Where a 12 mm wire bundle leaves a robot's hollow elbow axle, it must be held at the far side of the motor room, so that a long free stretch takes the joint's twist of 155° each way. With x forward and z up from the elbow axis and y to the left, a P-clip with an M5 screw at (8, 78, −20) holds the bundle close to the axis, and the only support nearby is a flat steel foot at y = 98 with M4 threads at x = 54 and 70, z = 14. The room's cover closes at y = 117; 1,500 are needed a year, and the load is only the bundle's tug.

The clip's seat faces along x and the support faces along y, so an angle with one bend joins them. The load is small, and 3 mm mild steel is enough. It is laser-cut, bent and zinc-plated.

The foot lies flat on the support and narrows to an arm that reaches both M4 screws. With their heads it ends near y = 105, clear of the cover. Two screws keep the angle from turning when the bundle twists.

The other leg is 30 mm wide and runs inward to y = 70, which leaves 5.5 mm of metal beyond the clip's thread. That screw has its thread in the sheet itself, so no nut has to be held inside the room. The thread is only 3 mm deep, enough for a clip but not for a heavier pull.

The model, in OpenSCAD:

```openscad
// Harness bracket.

$fn = 96;
eps = 0.01;

CLEARANCE = 4.5;  // for M4

ROOM_FACE = -92;
BRACKET_SHEET = 5;
BRACKET_SHIM = 1;
BRACKET_SOLE = BRACKET_SHIM - ROOM_FACE;
BRACKET_TOP = BRACKET_SOLE + BRACKET_SHEET;
STAY_SHEET = 3;
STAY_BACK = 8;
STAY_END = 70;
STAY_EDGES = [-28, 2];
STAY_TOP = BRACKET_TOP + STAY_SHEET;
STAY_FOOT = [
    [STAY_BACK + 2 * STAY_SHEET, STAY_EDGES[0]],
    [34, STAY_EDGES[0]],
    [78, 6],
    [78, 22],
    [46, 22],
    [26, STAY_EDGES[1]],
    [STAY_BACK + 2 * STAY_SHEET, STAY_EDGES[1]]
];
STAY_BOLTS = [for (x = [54, 70]) [x, 14]];  // x, z
STAY_CLIP = [STAY_END + 8, -20];  // y, z
STAY_THREAD = 5;

// The upright leg and the bend, seen from above.
module stay_section() {
    t = STAY_SHEET;
    translate([STAY_BACK + 2 * t, STAY_TOP - 2 * t]) {
        intersection() {
            difference() {
                circle(2 * t);
                circle(t);
            }
            translate([-2 * t, 0]) square(2 * t);
        }
        // runs on into the foot
        translate([0, t]) square(t);
    }
    translate([STAY_BACK, STAY_END])
        square([t, STAY_TOP - 2 * t - STAY_END]);
}

module harness_bracket_blank() {
    difference() {
        union() {
            translate([0, 0, STAY_EDGES[0]])
                linear_extrude(STAY_EDGES[1] - STAY_EDGES[0])
                    stay_section();
            translate([0, STAY_TOP, 0])
                rotate([90, 0, 0])
                    linear_extrude(STAY_SHEET)
                        polygon(STAY_FOOT);
        }
        // Clearance holes
        for (spot = STAY_BOLTS)
            translate([spot[0], STAY_TOP + eps, spot[1]])
                rotate([90, 0, 0])
                    cylinder(d = CLEARANCE, h = STAY_SHEET + 2 * eps);
    }
}

difference() {
    harness_bracket_blank();
    translate([STAY_BACK - eps, STAY_CLIP[0], STAY_CLIP[1]])
        rotate([0, 90, 0])
            cylinder(d = STAY_THREAD, h = STAY_SHEET + 2 * eps);
}
```
